- Seals the cover of a robot's belt room against welding dust and splashes (IP54).
- The rim's outer edge is made of straight lines tangent to arcs, given as x, z and radius in mm: (630, 0) 53; (285, 85) 40; (226, -8) 30; (285, 30) 60; and a hollow arc (405, -118) 120.
- Rim width: 5 mm on the arm, about 3.7 mm on the cover.
- Nine M4 screws at (226, 46), (297, 116), (390, 96), (485, 76.5), (585, 56.5), (578, -37), (480, -9.5), (380, 6.5), (250, -28), on posts that taper to 12.3 mm across at the arm's face.
- With the screws tight, the faces stand 1.6 mm apart.
- The cover comes off whenever a belt is changed.
- 400 a year.

A gap of 1.6 mm calls for 2 mm sheet: a squeeze of 20%, enough to follow two milled faces without pushing the cover up between its screws. NBR stands a trace of grease from the drive.

The band is 4.5 mm wide. It starts 0.5 mm inside the rim's edge, so it doesn't bulge out where it can be seen or caught, and ends with the arm's 5 mm rim.

Round each screw it widens to a disc of 12 mm with a 4.5 mm hole. The disc seals the screw's way in, and the nine screws hold the loose ring in place while the cover is offered up.

Three screws sit closer to the rim's edge than the disc's radius of 6 mm. Full discs would stick out past the arm's rim there: by 2.4 mm at (578, -37), 1.6 mm at (480, -9.5) and 0.7 mm at (226, 46). So these three are trimmed to the band's outer line, 0.5 mm inside the rim's edge. That leaves 0.9 mm of rubber or more outside each hole, and the 3.75 mm on its inner side, which keeps dust out of the belt room, stays whole.

The piece is flat and some 490 mm long, with an outline that no stock ring follows. A laser cuts it from sheet without a die, which suits 400 a year.

CAD program (FreeCAD, mm):

```python
"""Cover gasket, drawn flat: the brief's z is y here, and the thickness runs along z."""

import math

import FreeCAD as App
import Part
from FreeCAD import Vector

FOREARM_LENGTH = 630
CLEARANCE = {3: 3.4, 4: 4.5, 5: 5.5, 6: 6.6, 8: 9, 10: 11, 16: 18, 20: 22}


def polar(r, angle, centre=(0, 0)):
    return Vector(centre[0] + r * math.cos(math.radians(angle)), centre[1] + r * math.sin(math.radians(angle)), 0)


def tangents(circles):
    """The straights of an outline that runs anticlockwise round circles (u, v, r); a negative r is a hollow."""
    runs = []
    for (u0, v0, r0), (u1, v1, r1) in zip(circles, circles[1:] + circles[:1]):
        out = math.degrees(math.atan2(v1 - v0, u1 - u0) - math.acos((r0 - r1) / math.hypot(u1 - u0, v1 - v0)))
        runs.append((polar(r0, out, (u0, v0)), polar(r1, out, (u1, v1)), out))
    return runs


def inset(circles, by):
    return [(u, v, r - by) for u, v, r in circles]


def outline(circles):
    runs, edges = tangents(circles), []
    for (u, v, r), (_, arrive, first), (leave, end, last) in zip(circles, runs[-1:] + runs[:-1], runs):
        sweep = (last - first) % 360 if r > 0 else -((first - last) % 360)
        edges += [
            Part.Arc(arrive, polar(r, first + sweep / 2, (u, v)), leave).toShape(),
            Part.LineSegment(leave, end).toShape(),
        ]
    return Part.Wire(edges)


WRIST = (FOREARM_LENGTH, 0)
BEAM = [(*WRIST, 53), (285, 85, 40), (226, -8, 30), (285, 30, 60), (405, -118, -120)]  # the rim's outer edge: the brief's x and z, and the radius, negative for the hollow
COVER_BOLTS = [(226, 46), (297, 116), (390, 96), (485, 76.5), (585, 56.5), (578, -37), (480, -9.5), (380, 6.5), (250, -28)]
GASKET = 2


def plate(circles):
    return Part.Face(outline(circles)).extrude(Vector(0, 0, GASKET))


discs = [Part.makeCylinder(6, GASKET, Vector(x, y, 0)) for x, y in COVER_BOLTS]
holes = [Part.makeCylinder(CLEARANCE[4] / 2, GASKET, Vector(x, y, 0)) for x, y in COVER_BOLTS]

opening = plate(inset(BEAM, 5)).cut(discs)  # the discs only fill in the opening, so none sticks out past the rim
gasket = plate(inset(BEAM, 0.5)).cut(opening).cut(holes)

result = gasket.removeSplitter()
Part.show(result)
```
